The plate fixes the left end of a switch to an earthed cabinet panel and bonds its tie studs. Take the shaft axis and the plate's inner face as datums.

The panel lies 53.5 mm behind the axis. Two M6 screws enter it 13.75 mm outward of the inner face, 25 mm above and below the axis; the panel's holes may lie up to 2 mm further out. The plate sits in a housing recess 2.5 mm deep and 75.6 mm high, which starts 17.8 mm ahead of the axis. M4 studs pass 12 mm ahead and 32.5 mm above, and 12 mm behind and 32.5 mm below.

The same shape, turned upside down and with stop notches added to its shaft hole, must also serve at the opposite end, where a Ø22.4 journal passes through. Handle loads put about 80 N on this end at shaft height, in the plate's plane. We need 50,000 left plates a year.

An angle of 2.5 mm S355 does the whole job: it fills the recess depth, conducts to the panel and needs one bend. It comes from a progressive die and is zinc plated.

The web is 75 mm high and the foot 22 mm long. With 80 N acting 53.5 mm from the panel, each screw sees 80 × 53.5/50 = 86 N. At 12.5 mm from the web's middle that bends half the plate's height to about 30 MPa, so this end has ample reserve.

The 7 mm slots run out to the foot's edge, so they also accept holes that lie further out. The inside bend radius equals the thickness.

There are four 4.5 mm stud holes although two are used. Turned upside down for the other end, the plate needs the other pair. The 23.2 mm shaft hole is there for the same reason.

CAD program (FreeCAD, mm):

```python
"""Left plate. The origin is on the shaft axis, at the inner face; +x points outward, +y to the panel.

As fitted at the left end, +z points down, so the studs pass through the holes called SPARES; STUDS serve at the other end.
"""

import FreeCAD as App
import Part
from FreeCAD import Vector

WIDTH = 176.5
DEPTH = 72.5
PITCH = 37.5
BODY_D = 38
END_L = 31.25
STUD_Y = 12
STUD_Z = 32.5
STUDS = ((-STUD_Y, STUD_Z), (STUD_Y, -STUD_Z))
SPARES = tuple((-y, z) for y, z in STUDS)
PLATE_T, PLATE_H, PLATE_FRONT, PLATE_R = 2.5, 75, 17.5, 2.5
PANEL_Y = DEPTH - BODY_D / 2
SEAT_L = END_L - PLATE_T
PLATE_X = PITCH + SEAT_L
FOOT_L = WIDTH / 2 - PLATE_X
SLOT_W, SLOT_L, SLOT_PITCH = 7, 12, 50  # for M6 bolts at 160 x 50
SHAFT_HOLE, STUD_HOLE = 23.2, 4.5


def fillet_upright(shape, x, y, radius):
    """Round the upright edge at x, y."""
    edges = [e for e in shape.Edges if e.CenterOfMass.distanceToPoint(Vector(x, y, 0)) < 1e-4]
    return shape.makeFillet(radius, edges)


def slot(z):
    """A slot in the foot, open at the foot's end."""
    r = SLOT_W / 2
    x0 = FOOT_L - SLOT_L + r
    x1 = FOOT_L + SLOT_L
    a, b = Vector(x1, PANEL_Y, z - r), Vector(x0, PANEL_Y, z - r)
    c, d = Vector(x0, PANEL_Y, z + r), Vector(x1, PANEL_Y, z + r)
    outline = Part.Wire([
        Part.LineSegment(a, b).toShape(),
        Part.Arc(b, Vector(x0 - r, PANEL_Y, z), c).toShape(),
        Part.LineSegment(c, d).toShape(),
        Part.LineSegment(d, a).toShape(),
    ])
    return Part.Face(outline).extrude(Vector(0, -PLATE_T, 0))


def hole(diameter, y, z):
    return Part.makeCylinder(diameter / 2, PLATE_T, Vector(0, y, z), Vector(1, 0, 0))


points = [(0, -PLATE_FRONT), (PLATE_T, -PLATE_FRONT), (PLATE_T, PANEL_Y - PLATE_T), (FOOT_L, PANEL_Y - PLATE_T),
          (FOOT_L, PANEL_Y), (0, PANEL_Y), (0, -PLATE_FRONT)]
angle = Part.Face(Part.makePolygon([Vector(x, y, -PLATE_H / 2) for x, y in points]))
plate = angle.extrude(Vector(0, 0, PLATE_H))
plate = fillet_upright(plate, PLATE_T, PANEL_Y - PLATE_T, PLATE_R)
plate = fillet_upright(plate, 0, PANEL_Y, PLATE_R + PLATE_T)

for z in (SLOT_PITCH / 2, -SLOT_PITCH / 2):
    plate = plate.cut(slot(z))

plate = plate.cut(hole(SHAFT_HOLE, 0, 0))
for y, z in STUDS + SPARES:
    plate = plate.cut(hole(STUD_HOLE, y, z))

result = plate
Part.show(result)
```
